Stray light from below and from the sides spoils the picture of an underwater stereo camera. Two shades a year are needed to keep it off the lenses.

Taking the centre of the camera housing's front face as datum, z forward:
- The housing is 146 mm wide, 46 high and 44 deep.
- The lenses are at x ±50.5, 8 mm behind the face. Each sees 35 degrees to all sides of straight ahead, and this view must stay free.
- A lamp, 57 mm wide and 39 high, lies flush in the middle of the face, between the lenses.
- Two tapped M3 holes are in the housing's underside at x ±32, z -6.
- A lit marker stands above the housing, so nothing may rise over its top edge.
- The shade gets knocked by hands and pool walls, in fresh water.

The shade is a channel, open at the top, that flares in two directions at once. Folding that from sheet takes awkward corners, and two a year rule out a mould, so it is sintered in PA12 and dyed black.

A straight collar reaches 12 mm back over the housing with 0.3 mm of play on each side, so knocks from the side and from below go into the housing and not only into the screws. A knock from straight ahead finds no stop there, and is left to the two screws. From the face it runs 35 mm forward, widens to 173 mm and drops by 22 mm. The nearer side wall then stands about 38 degrees off each lens's axis and the floor about 46 degrees, both outside the view.

The farther side wall stands 72 degrees off, and alone would let light from across, between 35 and 72 degrees, fall on each lens. So two upright fins stand on the floor, between lamp and lenses: from x 29.5 to 32 on either side, from 0.5 to 15 mm before the face and up to 10 mm above the lenses' centres. They shade each lens from 39 degrees on, outside its view. At 35 degrees outward a fin hides the last 9.5 mm of the lamp's 57, over the lower 29.5 mm of its 39, which costs the edges of the picture about an eighth of the lamp's light. The gap of 0.5 mm to the face lets the screws find their holes even if the sintered part comes out a little off size. A flat pool wall meets the cheeks before the fins, but a finger can reach them, and some 20 N sideways at the top can break one.

Walls are 2.5 mm. The floor is 4 mm, because the two M3 screws clamp through it. That holds for the collar; in the flare, square to the slopes, walls and floor come to 2.4 and 3.4 mm. The cheeks slope down toward the front and never rise above the housing's top.

The model, in CadQuery:

```python
"""Hood. A flared shade below and beside the lenses, with two fins between them and the lamp, on a collar that embraces the housing."""

import cadquery as cq

CLEAR = {2: 2.4, 2.5: 2.9, 3: 3.4, 4: 4.5, 5: 5.5, 6: 6.6}
HEAD_W = 146
HEAD_H = 46
HOOD_W, HOOD_L, HOOD_DROP, HOOD_CHEEK, HOOD_T = 173, 35, 22, 29, 2.5
HOOD_FLOOR, HOOD_BACK, HOOD_SCREW = 4, 12, (32, -6)
HOOD_FIN_X, HOOD_FIN_Z, HOOD_FIN_TOP = 29.5, (0.5, 15), 10  # the fins clear the housing's face, the lamp and the lenses' view

HOOD_HOLES = [(side * HOOD_SCREW[0], HOOD_SCREW[1]) for side in (-1, 1)]


def channel(half, floor, top):
    inner = half - HOOD_T
    return [(-half, top), (-half, floor - HOOD_FLOOR), (half, floor - HOOD_FLOOR), (half, top), (inner, top), (inner, floor), (-inner, floor), (-inner, top)]


half, floor = HEAD_W / 2 + HOOD_T + 0.3, -HEAD_H / 2
fin_root = [(floor - HOOD_FLOOR / 2 - HOOD_DROP * z / HOOD_L, z) for z in HOOD_FIN_Z]  # halfway into the sloping floor
fin = fin_root + [(HOOD_FIN_TOP, z) for z in HOOD_FIN_Z[::-1]]

hood = (
    cq.Workplane("XY", origin=(0, 0, -HOOD_BACK))
    .polyline(channel(half, floor, -floor)).close()
    .workplane(offset=HOOD_BACK)
    .polyline(channel(half, floor, -floor)).close()
    .workplane(offset=HOOD_L)
    .polyline(channel(HOOD_W / 2, floor - HOOD_DROP, -floor - HOOD_CHEEK)).close()
    .loft(ruled=True)
)
for x in (-HOOD_FIN_X - HOOD_T, HOOD_FIN_X):
    hood = hood.union(cq.Workplane("YZ", origin=(x, 0, 0)).polyline(fin).close().extrude(HOOD_T))

holes = (
    cq.Workplane("XZ", origin=(0, -HEAD_H / 2, 0))
    .pushPoints(HOOD_HOLES)
    .circle(CLEAR[3] / 2)
    .extrude(HOOD_FLOOR)
)

result = hood.cut(holes)
```
